A profile rail 1208 mm long must be held along the slot of an aluminium beam 1210 mm long. We need whatever sits inside the slot. The slot is 8.2 wide at the mouth between lips 2.2 thick. Behind them it is 21 wide down to 8.2 below the face, and then narrows to 13 wide at 12.2. It is open at both ends. The rail has twenty holes at 60 pitch, the first 22 from its left end. Its M5 x 16 screws bear 7 above the beam's face. The rail carries 100 N along the face, across its length. One fitter does the job, and he can't see into the slot once the rail lies on it. Volume: 30 a year.

Twenty loose nuts would have to be found blind, one by one. A single bar, tapped to the rail's own pitch, has all its threads in place along the slot as soon as the first screw has caught. Across the slot it has 2.5 mm of play to each side and can still swing about that screw. So the fitter starts at an open end, where he can nudge the bar, and works along hole by hole: the next thread is then only about 0.1 mm aside.

I take bright flat steel, 16 x 6, sawn to 1208 and slid in from the end. It needs no machining but the holes. At 16 wide it passes the 21 mm slot with room and bears 3.9 mm on each lip. At 6 thick it just fills the full-width part of the slot, from 2.2 to 8.2 below the face.

The screws reach 9 below the face, so they use all 6 mm of thread and still clear the slot's floor at 12.2. Steel gives M5 a sound thread in that length. Friction holds the rail: 100 N at a coefficient of 0.15 asks for 670 N of clamping, which a single M5 can give.

CAD program (build123d, mm):

```python
"""Lower slot bar."""

from build123d import *

CUT = Mode.SUBTRACT
SLOT_LIP = 2.2
SLOT_DEEP = 12.2
RAIL_PITCH = 60
LOWER_RAIL = (46, 1208, 22)


def about(middle, size):
    return middle - size / 2, middle + size / 2


LOWER_HOLES = [LOWER_RAIL[2] + k * RAIL_PITCH for k in range(20)]


def block(xs, ys, zs, mode=Mode.ADD):
    with Locations((sum(xs) / 2, sum(ys) / 2, sum(zs) / 2)):
        Box(abs(xs[1] - xs[0]), abs(ys[1] - ys[0]), abs(zs[1] - zs[0]), mode=mode)


def pin(d, low, high, *places, mode=Mode.ADD):
    """Cylinders along each place's z, or along the piece's own."""
    with Locations(*(places or [(0, 0, 0)])), Locations((0, 0, (low + high) / 2)):
        Cylinder(d / 2, high - low, mode=mode)


def bore(d, low, high, *places):
    pin(d, low, high, *places, mode=CUT)


length = LOWER_RAIL[1]
holes = LOWER_HOLES

with BuildPart() as part:
    block((0, length), about(0, 16), (-SLOT_LIP - 6, -SLOT_LIP))
    bore(5, -SLOT_DEEP, 0, *[(x, 0) for x in holes])

result = part.part
```
